The control cabinet of a robot cell needs a side wall that carries its door.

Datum: x along the cabinet, z from the deck, outer face at y -175.
- The wall meets a bent top sheet whose outline runs level at z 849 from x 239 to 555, falls at 22° to x 810, then drops to the deck. Its bends have a 4 mm outside radius.
- A 2 mm partition stands behind the wall at x 239 to 241, from the deck to z 847.
- The door's pan spans x 260 to 785 and z 33 to 825. Its top edge falls at 22° from x 541. It wants 3 mm of air all round.
- Hinge leaves take M4 screws at x 800, z 158, 192, 573 and 607. The door weighs about 8 kg.
- Deck threads: M5 at x 394 and 718 on y -189.
- Controls on a 500 x 600 plate behind must be reachable.

200 cabinets a year.

The door takes most of this wall, so what remains is a frame. Cutting it from one 2 mm DC01 sheet keeps the opening true. Four welded strips would have to be squared up each time.

The opening is the door's outline plus 3 mm: x 257 to 788 and z 30 to 828, with 2 mm corner radii. That leaves strips of 18 mm at one end, 22 mm at the other and 21 mm along the top. They are slender alone, but the top and hinge strips are welded to the top sheet along their outer edges, and the 18 mm strip to the partition, which stiffens them.

Sheet of 2 mm is too thin for M4 threads, so the hinge holes are 5.4 mm for clinch nuts. They sit in the 22 mm strip, 12 mm from the opening and 10 mm from the edge. An 8 kg door pulls its upper hinge with only 8 x 9.81 x 0.26 / 0.415 = 49 N.

The foot turns out 22 mm, with 6.6 mm holes, so its screws are reached from outside.

CAD program (OpenSCAD, mm):

```openscad
// Door frame.

$fn = 96;
eps = 0.01;

CLINCH_4 = 5.4;  // self-clinching nut: shank
DECK_TOP = 240;
MOUNT = 1090;  // the arm's mounting face
CAB_SEAM = 238;
CAB_X1 = 810;
CAB_W = 350;
CAB_H = MOUNT - DECK_TOP - 1;
CAB_T = 2;
SLOPE_X = 555;
SLOPE = 22;
SLOPE_DROP = (CAB_X1 - SLOPE_X) * tan(SLOPE);
CAB_FLANGE = 22;
CAB_SCREW_OUT = 14;
CABINET_SCREWS = [394, 718];
DOOR_X0 = 257;
DOOR_X1 = 788;
DOOR_Z0 = 30;
DOOR_Z1 = 828;
DOOR_CLIP = 542;
DOOR_R = 2;
DOOR_GAP = 3;
HINGE_X = DOOR_X1 - DOOR_GAP / 2;
HINGE_Z = [175, 590];
HINGE_HOLES = [13.5, 17];

SKIRT_Y = CAB_W / 2 + CAB_SCREW_OUT;
BEND = 2 * CAB_T;

function arc(centre, r, from, to, steps = 24) =
    [for (i = [0:steps]) let (a = from + (to - from) * i / steps)
        centre + r * [cos(a), sin(a)]];

module rounded(r) {
    offset(r = r) offset(delta = -r) children();
}

// Extrudes an XZ outline through the whole width of the cabinet.
module across() {
    rotate([90, 0, 0]) linear_extrude(2 * CAB_W, center = true) children();
}

// A hole that goes down from the origin.
module drilled(diameter, depth) {
    translate([0, 0, -depth - eps]) cylinder(d = diameter, h = depth + 2 * eps);
}

// The section of the bent sheet; the bend has an inside radius of one thickness.
module folded() {
    y = -CAB_W / 2;
    centre = [y - CAB_T, 2 * CAB_T];
    polygon(concat(
        [[y - CAB_FLANGE, 0]],
        arc(centre, 2 * CAB_T, -90, 0),
        [[y + CAB_T, CAB_H + 1], [y, CAB_H + 1]],
        arc(centre, CAB_T, 0, -90),
        [[y - CAB_FLANGE, CAB_T]]
    ));
}

module cabinet_side() {
    x0 = CAB_SEAM + 1;
    hull() {
        rounded(BEND) polygon([
            [x0, 0], [CAB_X1, 0], [CAB_X1, CAB_H - SLOPE_DROP],
            [SLOPE_X, CAB_H], [x0, CAB_H]
        ]);
        // the corners that stay sharp
        polygon([[x0, 0], [CAB_X1, 0], [x0, CAB_H]]);
    }
}

module side_panel() {
    difference() {
        intersection() {
            translate([CAB_SEAM, 0, 0])
                rotate([90, 0, 90])
                    linear_extrude(CAB_X1 - CAB_SEAM + 1) folded();
            across() cabinet_side();
        }
        for (x = CABINET_SCREWS)
            translate([x, -SKIRT_Y, CAB_T]) drilled(6.6, CAB_T);
    }
}

// The door opening.
module door_opening() {
    rounded(DOOR_R) polygon([
        [DOOR_X0, DOOR_Z0],
        [DOOR_X1, DOOR_Z0],
        [DOOR_X1, DOOR_Z1 - (DOOR_X1 - DOOR_CLIP) * tan(SLOPE)],
        [DOOR_CLIP, DOOR_Z1],
        [DOOR_X0, DOOR_Z1]
    ]);
}

difference() {
    side_panel();
    across() door_opening();
    for (z = HINGE_Z, i = [-1, 1])
        translate([HINGE_X + HINGE_HOLES[0], -CAB_W / 2, z + i * HINGE_HOLES[1]])
            rotate([90, 0, 0]) drilled(CLINCH_4, CAB_T);
}
```
